- Raises the lifting eye of a vacuum pump of up to 40 kg above its plastic cover.
- Below: a flat pad on the aluminium frame, the datum, with an M8 thread 17 mm deep.
- Above: a DIN 580 M8 eye bolt, thread 13 mm long, collar 20 mm across.
- The cover has a 38 mm hole round the post and rises to 36 mm above the pad; the eye seats higher than that.
- Load: 600 N, which is the weight of 40 kg and half as much again for snatching. The pump hangs slightly tail down, so the pull is up to 10° off the post's axis.
- Indoor air; the eye is taken off now and then, and the post must stay in when it is.

I make the post from 13 mm hexagon bar, so the spanner flats come free and only the stud and the seat need turning. C45, zinc plated, because the stud is also bent.

The body is 37 mm long, which puts the eye's seat 1 mm above the cover. The stud is M8 and 15 mm long, so it does not bottom in a 17 mm thread. The upper thread is 17 mm deep for a 13 mm eye bolt, so the collar seats before the thread ends. The wall at the flats there is 2.5 mm.

The weakest section is the thread relief under the hexagon, 6.25 mm across: 600 / 30.7 mm² = 20 MPa. At 10° off, 104 N acts 65 mm above it: 6.8 N·m / 24 mm³ = 280 MPa, less what the tightened shoulder takes. A proof lift must confirm that. Thread lock on the stud keeps the post in when the eye is unscrewed.

CAD program (OpenSCAD, mm):

```openscad
// Eye post, drawn upside down: the eye seats on z = 0, the frame's pad is at z = POST_H, and the stud points up.

$fn = 96;
eps = 0.01;

EYE_SEAT = 163;
EYE_PAD = 126;
POST_AF = 13;
RELIEF_W = 2;
M8_HOLE = [8, 17, 6.8, 21];

// A blind tapped hole, down from z = 0.
module tapped(d, deep, core, drilled) {
    rotate_extrude()
        polygon([
            [0, eps], [d / 2, eps], [d / 2, -deep], [core / 2, -deep],
            [core / 2, -drilled], [0, -drilled - 0.3 * core]
        ]);
}

// The radius of the groove in which a male thread runs out.
function relief(d, pitch) = d / 2 - 0.7 * pitch;

module hexagon(flats) {
    circle(r = flats / 2 / cos(30), $fn = 6);
}

POST_H = EYE_SEAT - EYE_PAD;
POST_L = 15;
POST = [[4, POST_H + RELIEF_W], [4, POST_H + POST_L - 1], [3, POST_H + POST_L]];

module post() {
    relief_r = relief(8, 1.25);
    difference() {
        union() {
            linear_extrude(POST_H)
                hexagon(POST_AF);
            rotate_extrude()
                polygon(concat(
                    [[0, POST_H - 1], [relief_r, POST_H - 1], [relief_r, POST_H + RELIEF_W]],
                    POST,
                    [[0, POST_H + POST_L]]
                ));
        }
        rotate([180, 0, 0])
            tapped(M8_HOLE[0], M8_HOLE[1], M8_HOLE[2], M8_HOLE[3]);
    }
}

post();
```
